Valves wait in open yards before they are fitted, and dirt in the bore or a dent in the joint face spoils them. Each of a valve's two ports needs a cover. Depths are from the joint face.

- Port: 32 mm bore, straight for 16 mm, with a 0.5 mm chamfer at its mouth.
- Joint face: 76 mm across, standing 2 mm above the rest of the flange. Its edge slopes out at 45° to 80 mm across at the foot. All of it must be covered.
- Bolt holes: their inner edges lie on an 81 mm circle and should stay free.
- It must stay on through handling, come off by hand without tools, and leave nothing behind in the bore.
- Thrown away after use, so it should cost very little.
- 10,000 a year.

A throwaway cover at 10,000 a year suits injection moulding, and low-density polyethylene is cheap and gives enough to be pushed in by hand. A two-plate mould is enough, since the shape draws straight along its axis apart from a slight bead that the soft plastic springs over.

The disc is 80 mm across. It covers the 76 mm face and stays inside the bolt holes. Its edge overhangs the raised face by 2 mm all round. Over the sloping edge of that face this leaves a wedge-shaped gap, 2 mm high at the cap's edge, so a fingernail can get behind it to pull. A 3 mm rim, turned outwards, stiffens that edge.

A hollow plug reaches 12 mm into the bore. Its nose is 31.4 mm across, to find the hole easily. Halfway down, a low bead of 32.3 mm grips the 32 mm bore. Gripping on a bead, not the whole plug, keeps the push and pull light. Walls are about 1.2 mm throughout, so the cap cools evenly.

The part in CadQuery (millimetres):

```python
"""Port cap."""

import cadquery as cq

BORE = 32
CAP_D, CAP_T, CAP_RIM = 80, 1.2, 3
PLUG_L, BEAD_Z, BEAD_W, BEAD_TIGHT = 12, -6, 3, 0.3

plug, bead, rim = BORE / 2, (BORE + BEAD_TIGHT) / 2, CAP_D / 2
lead, floor = plug - 0.3, CAP_T - PLUG_L

section = cq.Sketch().polygon([
    (0, -PLUG_L), (lead, -PLUG_L), (lead + 0.1, BEAD_Z - BEAD_W / 2), (bead, BEAD_Z), (plug - 0.05, BEAD_Z + BEAD_W / 2), (plug, 0), (rim, 0),
    (rim - 0.1, CAP_RIM), (rim - CAP_T, CAP_RIM), (rim - CAP_T - 0.1, CAP_T), (plug - CAP_T, CAP_T), (lead - CAP_T, floor), (0, floor), (0, -PLUG_L),
])
for corner, radius in ((lead, -PLUG_L), 1.8), ((lead - CAP_T, floor), 0.6), ((plug, 0), 0.5), ((plug - CAP_T, CAP_T), 1.5), ((rim - CAP_T, CAP_T), 0.6):
    section = section.reset().vertices(cq.selectors.NearestToPointSelector((*corner, 0))).fillet(radius)
section.reset()

cap = cq.Workplane("XZ").placeSketch(section).revolve(360, (0, 0, 0), (0, 1, 0))

result = cap
```
